A robot's connector box is closed by a flat steel plate 4.76 thick, and the joint between them must keep out water to IP67, with oil and coolant about. The box's rim is 124 × 276 outside with 9 corners and about 104 × 256 inside. Eight M4 screws pass through the joint; from the middle of the rim they lie at ±57 across and at ±41 and ±123 along. Plate and rim should end up 1.6 apart. Order: 400 a year.

Oil and coolant rule out many rubbers, but NBR stands them. The gasket is flat, so it is cut from 2 mm sheet and needs no mould. Drawn down to 1.6 it is squeezed by a fifth, which lets it follow a milled rim and a laser-cut plate.

It covers the whole rim. Outside it is 123.4 × 275.4, which is 0.3 inside the box's edge all round while the rubber is free. Inside it is 104 × 256 with 7 corners. That makes a band 9.7 wide. Rubber keeps its volume, so at 1.6 the band spreads to about 12.1, which is 1.2 more on each side. A bead of about 0.9 then shows round the box, and does the seal no harm.

The screw holes are 4.5. They leave 2.7 of rubber toward the inside of the box and 2.4 toward the outside, so the seal runs unbroken past each screw.

The model, in build123d:

```python
"""Plate gasket."""

import math
from collections import namedtuple
from dataclasses import dataclass
from build123d import *

GASKET = 2
GASKET_SET = 1.6
PITCH = {2.5: 0.45, 3: 0.5, 4: 0.7, 5: 0.8, 6: 1, 8: 1.25, 10: 1.5, 12: 1.75, 16: 2}
CLEARANCE = {2.5: 2.9, 3: 3.4, 4: 4.5, 5: 5.5, 6: 6.6, 8: 9, 10: 11}
COUNTERBORE = {3: 6.5, 4: 8, 5: 9.5, 6: 11, 8: 14.5, 10: 17.5}
WASHER = {5: (5.3, 10, 1), 8: (8.4, 16, 1.6), 10: (10.5, 20, 2)}  # ISO 7089, 300 HV: bore, outside, thickness
SCREW_LENGTHS = (4, 5, 6, 8, 10, 12, 16, *range(20, 70, 5), *range(70, 120, 10))
BOX_WIDTH = 124
BOX_HEIGHT = 276
BOX_DEPTH = 64
BOX_CORNER = 9
BOX_WALL = 10
PLATE_SHEET = 4.76
HERE = Location()
Holes = namedtuple("Holes", "what kind d depth places fine", defaults=[0])  # each goes down from its place; fine: the pitch of a fine thread


@dataclass
class Screws:
    """A set of like screws. Their spots lie in the face that is tapped, z toward the heads.

    Threads are set with a medium locker."""

    what: str
    d: float
    spots: list
    grip: float  # with the washer
    hold: float = 1.5  # least thread in use, in diameters
    standard: str = "ISO4762"
    washers: bool = False

    @property
    def length(self):
        return next(n for n in SCREW_LENGTHS if n >= self.grip + self.hold * self.d)

    @property
    def piece(self):
        return f"{ {'ISO4762': 'Screw', 'ISO7380': 'Button screw', 'ISO10642': 'Sunk screw', 'DIN923': 'Shoulder screw'}[self.standard]} M{self.d}x{self.length}"

    def heads(self, at=HERE):
        return [at * s * Pos(0, 0, self.grip) for s in self.spots]

    def tapped(self, through=0):
        depth = through or math.ceil(self.length - self.grip + 1.5 * PITCH[self.d] + 0.3)
        return Holes(self.what, "tap through" if through else "tap", self.d, depth, self.spots)

    def passing(self, thickness=None):
        thickness = thickness or self.grip
        return Holes(self.what, "drill", CLEARANCE[self.d], thickness, [s * Pos(0, 0, thickness) for s in self.spots])

    def sunk(self, thickness):
        clear = self.passing(thickness)
        if self.standard == "ISO10642":
            return [clear._replace(kind="countersink", d=self.d, places=self.heads(), depth=self.grip + 0.5)]
        across, deeper = (WASHER[self.d][1] + 1, WASHER[self.d][2]) if self.washers else (COUNTERBORE[self.d], 0)
        return [clear, clear._replace(kind="counterbore", d=across, depth=thickness - self.grip + deeper)]


PLATE_SCREWS = Screws("connector plate", 4, [Pos(s * (BOX_WIDTH - BOX_WALL) / 2, y, BOX_DEPTH) for s in (-1, 1) for y in (-123, -41, 41, 123)], GASKET_SET + PLATE_SHEET, 1.4, "ISO7380")


def plate_gasket_sketch():
    with BuildSketch() as sketch:
        RectangleRounded(BOX_WIDTH - 0.6, BOX_HEIGHT - 0.6, BOX_CORNER)
        RectangleRounded(BOX_WIDTH - 2 * BOX_WALL, BOX_HEIGHT - 2 * BOX_WALL, 7, mode=Mode.SUBTRACT)
        with Locations(*[tuple(s.position)[:2] for s in PLATE_SCREWS.spots]):
            Circle(CLEARANCE[PLATE_SCREWS.d] / 2, mode=Mode.SUBTRACT)
    return sketch.sketch


with BuildPart() as part:
    extrude(plate_gasket_sketch(), GASKET)

result = part.part
```
